This gear turns the hollow neck shaft of a robot's head. Datum: shaft axis, z = 0 at the gear's lower end, where a circlip sits 0.2 mm below.

The shaft is 24.97 mm in diameter, with two dimples for M4 set screws at z = 4.5, 90° apart. At z = 29 is a bearing whose inner ring, 28.8 mm outside, must rest on the gear; its outer ring stands still. A fixed deck begins at z = 26, with a 33 mm hole. The driving pinion has 30 teeth, module 1, 20°, from z = 13 to 21, on a centre distance of 45 mm. A 3 mm stop plate with a 40.4 mm bore is screwed up against z = 13 with four M3 on a 48.5 mm circle. Stay within 38 mm of the axis.

Torque is 1.4 N m steady and 7.4 N m at most, over about a third of a turn. Dry, indoors, 30 a year.

The centre distance sets the teeth: 2 x 45 - 30 = 60 at module 1, so 62 mm over the tips. The peak of 7.4 N m puts 247 N on a tooth. Over 8 mm of width that is about 73 MPa at its root, which aluminium 6061-T6 bears easily. Steel would only add weight high up.

It is turned from bar, rim and bore in one chucking so that the teeth run true, then hobbed. The teeth are thinned by 0.1 mm for backlash.

Below them a 40 mm hub, 13 mm long, centres the stop plate and gives the two set screws their thread. The M3 holes go through the web outside it. Above, a 28.5 mm neck passes the deck's hole and ends at z = 29, touching only the bearing's inner ring. A chamfer at the top of the 25 mm bore helps it onto the shaft.

The model, in FreeCAD:

```python
"""Pan gear."""

from math import acos, cos, pi, radians, sin, tan

import FreeCAD as App
import Part
from FreeCAD import Vector

SKIN_T = 3
PLATE_T = 8
GAP_H = 48
TOP_Z = 1025
SPACER_L = GAP_H + 2 * SKIN_T
SHEET_T = 3
BEARINGS = {"6001": (12, 28, 8, 17.1), "6805": (25, 37, 7, 28.8), "686": (6, 13, 5, 8.2)}  # bore, outside, width, inner ring
NECK_DECK_Z = TOP_Z + PLATE_T + SPACER_L
HOUSING_Z = NECK_DECK_Z + SHEET_T
PAN_D = BEARINGS["6805"][0]
SHAFT_SHOULDER_D = 28.5
MODULE = 1
GEAR_TEETH = 60
BACKLASH = 0.1
GEAR_Z, GEAR_HUB_D, GEAR_HUB_L, GEAR_W = 1061, 40, 13, 8
SET_SCREW_Z = 4.5
STOP_PLATE_PCD = 48.5
GEAR_L = HOUSING_Z - GEAR_Z


def circle_of(pcd, count=4, start=45):
    return [(pcd / 2 * cos(radians(start + 360 * k / count)), pcd / 2 * sin(radians(start + 360 * k / count))) for k in range(count)]


def gear_outline(teeth):
    """Involute teeth of 20 degrees, one of them on +x."""
    pitch = MODULE * teeth / 2
    base, tip, root = pitch * cos(radians(20)), pitch + MODULE, pitch - 1.25 * MODULE
    involute = lambda r: tan(acos(base / r)) - acos(base / r)
    half = lambda r: (pi * MODULE / 2 - BACKLASH) / (2 * pitch) + involute(pitch) - involute(r)
    polar = lambda r, a: Vector(r * cos(a), r * sin(a), 0)
    low, step = max(base, root + 0.4 * MODULE), 2 * pi / teeth
    edges = []
    for k in range(teeth):
        mid = k * step
        # each flank is one arc
        rise = [polar(r, mid - half(r)) for r in (low, pitch, tip)]
        fall = [polar(r, mid + half(r)) for r in (tip, pitch, low)]
        edges += [
            Part.Arc(*rise).toShape(),
            Part.LineSegment(rise[-1], fall[0]).toShape(),
            Part.Arc(*fall).toShape(),
            Part.Arc(fall[-1], polar(root, mid + step / 2), polar(low, mid + step - half(low))).toShape(),
        ]
    return Part.Face(Part.Wire(edges))


gear = gear_outline(GEAR_TEETH).extrude(Vector(0, 0, GEAR_W)).translated(Vector(0, 0, GEAR_HUB_L))
gear = gear.multiFuse([
    Part.makeCylinder(GEAR_HUB_D / 2, GEAR_HUB_L),
    Part.makeCylinder(SHAFT_SHOULDER_D / 2, GEAR_L),
]).removeSplitter()

# bore, with its top edge broken
sink = 0.4
gear = gear.cut(Part.makeCylinder(PAN_D / 2, GEAR_L))
gear = gear.cut(Part.makeCone(PAN_D / 2, PAN_D / 2 + sink, sink, Vector(0, 0, GEAR_L - sink)))

# set screws
for way in (Vector(1, 0, 0), Vector(0, -1, 0)):
    start = Vector(0, 0, SET_SCREW_Z) + way * (GEAR_HUB_D / 4)
    gear = gear.cut(Part.makeCylinder(4 / 2, GEAR_HUB_D / 4 + 1, start, way))

# stop plate screws
for x, y in circle_of(STOP_PLATE_PCD):
    gear = gear.cut(Part.makeCylinder(3 / 2, GEAR_L, Vector(x, y, 0)))

result = gear.removeSplitter()
Part.show(result)
```
